Design the lever inside a toggle switch: it carries the handle above and pushes a slider below. Measure from the pivot, a 2.5 mm pin across the lever.

The bushing's slot ends 3.3 mm above the pivot, where it is 7.4 mm long and 2.13 mm wide. The slot begins 1.5 mm below the pivot, over a bore that widens to 8.4 mm across at its lower end, 5.7 mm below the pivot. The lever swings 19 degrees each way in the slot's long direction. The slider's socket, 4.25 x 2.25 mm, must move 4.56 mm each way; a light spring in it pushes up with at most 2.6 N. The slider's ends stop the swing against the case, so the tail carries the hand's push there.

The zinc handle begins 5.8 mm above the pivot, is 25.8 mm long and 6.3 mm across at its mouth. It is pushed on straight, once, and must stay on. A hand can put 100 N on it, 27 mm above the pivot, in any direction. The pivot is greased. 200,000 a year.

Sideways load governs, because the slot allows barely 2 mm of thickness. A blade 4.5 x 2 mm has a section modulus of 3.0 mm³. With 100 N acting 23.65 mm above the slot, the stress is 790 MPa, so the material is 42CrMo4 hardened to about 48 HRC. It is blanked soft from strip, hardened, tumbled, zinc plated and baked.

The tail's centre is 14 mm below the pivot: 14 x sin 19° = 4.56 mm. Its 4 mm round end can roll in the socket as the lever tilts, and the 2.8 mm neck above keeps clear of the socket's edge.

A 6.6 mm eye leaves almost 2 mm of steel around the 2.65 mm pin hole. At the top, a 3.5 mm pilot guides the tang into the handle. Shoulders 16.8 mm above the pivot push zinc into two notches behind the pilot, which locks the handle on.

The model, in CadQuery:

```python
"""Lever."""

import cadquery as cq

LEVER_W, LEVER_T = 4.5, 2
PIN_HOLE = 2.65
EYE_D = 6.6
TAIL_L, TAIL_D, NECK_W, NECK_L = 14, 4, 2.8, 2.6
HANDLE_AT = 5.8
TANG_L, PILOT_W, PILOT_L, TANG_LEAD = 11, 3.5, 3, 0.5      # from the handle's mouth to the tang's shoulders, and the pilot beyond them
GULLET_W, GULLET_L, GULLET_R = 2.7, 1.1, 0.3      # the shoulders clinch the handle's zinc into these notches
CORNER_R = 0.8


def lever_outline():
    """The blade about its pivot: the tang with its pilot, the eye, the tapered tail and the round end that drives the carrier."""
    shoulder = HANDLE_AT + TANG_L
    side = [(NECK_W / 2, -TAIL_L), (NECK_W / 2, NECK_L - TAIL_L), (LEVER_W / 2, 0), (LEVER_W / 2, shoulder), (GULLET_W / 2, shoulder),
            (GULLET_W / 2, shoulder + GULLET_L), (PILOT_W / 2, shoulder + GULLET_L), (PILOT_W / 2, shoulder + PILOT_L)]
    blade = (
        cq.Workplane("XZ")
        .polyline(side + [(-x, y) for x, y in reversed(side)])
        .close()
        .extrude(LEVER_T / 2, both=True)
    )
    blade = blade.edges("|Y").filter(lambda e: abs(abs(e.Center().x) - GULLET_W / 2) < 0.01).fillet(GULLET_R)
    blade = blade.edges("|Y").edges(">Z").fillet(TANG_LEAD)

    eye = cq.Workplane("XZ").circle(EYE_D / 2).extrude(LEVER_T / 2, both=True)
    tail = cq.Workplane("XZ").center(0, -TAIL_L).circle(TAIL_D / 2).extrude(LEVER_T / 2, both=True)
    return (
        blade.union(eye)
        .union(tail)
        .edges("|Y")
        .filter(lambda e: LEVER_T < abs(e.Center().z) < EYE_D or TANG_LEAD < e.Center().z + TAIL_L < TAIL_D / 2)
        .fillet(CORNER_R)
    )


pin_hole = cq.Workplane("XZ").circle(PIN_HOLE / 2).extrude(LEVER_T, both=True)
lever = lever_outline().cut(pin_hole)

result = lever
```
